Plain idlers hold a robot's traverse belt against its drive pulley. Each idler turns on a fixed axle that stands out from one side of an aluminium bracket. Design the axle.

- Idler: 35 mm wide, with a 6002 bearing (15 mm bore, 9 mm wide) flush in each end. The inner rings are 20.5 mm across outside; only they may be touched.
- The idler must run about 1 mm clear of the bracket.
- The bracket is 15 mm thick and offers one M8 thread on the axle's centre.
- The belt loads the idler's middle, 18.5 mm from the bracket, with up to 1.84 kN sideways.
- The bearings must not be squeezed when the axle is tightened.
- Yearly need: 600.

The side load bends the joint at the bracket with 1.84 kN x 18.5 mm = 34 Nm. A bare M8 would take that in bending, so the axle is a sleeve that an M8 screw clamps to the bracket with about 16 kN. Its foot is a collar 18.5 mm in diameter. At that clamp force the joint begins to open only at about 45 Nm, so the screw sees little of the bending.

The collar is 1 mm thick, which spaces the idler off the bracket, and it is smaller than the 20.5 mm inner ring, so it touches nothing that turns. The journal is 14.99 mm, an easy push through both bearings. It ends 0.2 mm beyond the idler, so the screw's head lands on the sleeve and leaves the bearings free. The screw must have a flanged head, 17.8 mm across: it keeps the idler on and can meet only the inner ring, whereas a plain M8 head of 13 or 14 mm would pass through the 15 mm bores and let the idler slide off.

Free-cutting steel suits this small turned part. It is blackened, which hardly changes the fit.

CAD program (CadQuery, mm):

```python
"""Wide idler axle."""

import cadquery as cq

WIDE_BEARING_BORE = 15
WIDE_IDLER_W = 35
AXLE_COLLAR = 1
AXLE_PLAY = 0.2
AXLE_SHOULDER = 1.75  # of the collar over the journal; it bears on the inner ring only

width = WIDE_IDLER_W
bearing_bore = WIDE_BEARING_BORE

bore, journal, collar, end = 4.2, bearing_bore / 2 - 0.005, bearing_bore / 2 + AXLE_SHOULDER, AXLE_COLLAR + width + AXLE_PLAY
axle = (
    cq.Workplane("XZ")
    .polyline([
        (bore, 0),
        (collar, 0),
        (collar, AXLE_COLLAR),
        (journal, AXLE_COLLAR),
        (journal, end - 0.4),
        (journal - 0.4, end),
        (bore, end),
    ])
    .close()
    .revolve(360, (0, 0, 0), (0, 1, 0))
)

result = axle
```
